- Fifteen of these hold up the sheet-steel deck inside a 12 m robot track, five to each 4 m section, 880 mm apart.
- Datum: the inner face of the bed's steel side beam, and the deck's underside.
- The deck lies on the bearer. Its M5 clearance holes are 112 and 352 mm from the beam.
- The deck's edge is folded down; the fold's inner face is 394 mm from the beam. Beyond it a cable chain runs, so nothing can support the bearer there.
- Load: a fitter of 100 kg standing at the deck's free edge.
- Coolant drips on it.
- 600 a year.

With the chain in the way on one side, the bearer can only be a cantilever, welded to the side beam. I saw it from 80 x 40 x 5 hollow section in S235, laid flat, 382 mm long. That leaves 12 mm to the deck's fold.

The fitter's 1 kN, 397 mm out, gives about 0.4 kNm at the root. The section modulus is about 12.3 cm³, so the stress is about 32 MPa, and the tip sinks about 0.4 mm.

The 80 mm face gives the deck a broad rest. Two M5 threads go straight through the 5 mm upper wall, 240 mm apart, and the screws' ends hang free in the hollow. At 600 a year, a saw cut and two tapped holes keep the work on each piece short.

CAD program (CadQuery, mm):

```python
"""Deck bearer. The origin is at the outer screw hole: the side beam's inner face is at y = 352, and the deck's underside at z = 0."""

import cadquery as cq

BED_Y = 502
SOLE_W = 150
INNER_Y = BED_Y - SOLE_W
CROSS_W, CROSS_H, CROSS_WALL = 80, 40, 5
BEARER_Y = -30
DECK_BOLT_YS = (0, 240)
DECK_BOLT_D = 5


def rounded_bar(width, height, radius):
    return (
        cq.Workplane("XY", origin=(0, BEARER_Y, -CROSS_H / 2))
        .box(width, INNER_Y - BEARER_Y, height, centered=(True, False, True))
        .edges("|Y")
        .fillet(radius)
    )


def hollow_section(width, height, wall):
    return rounded_bar(width, height, 2 * wall).cut(
        rounded_bar(width - 2 * wall, height - 2 * wall, wall)
    )


# M5 threads through the top wall only
bearer_holes = (
    cq.Workplane("XY")
    .pushPoints([(0, y) for y in DECK_BOLT_YS])
    .circle(DECK_BOLT_D / 2)
    .extrude(-CROSS_WALL)
)

bearer = hollow_section(CROSS_W, CROSS_H, CROSS_WALL).cut(bearer_holes)

result = bearer
```
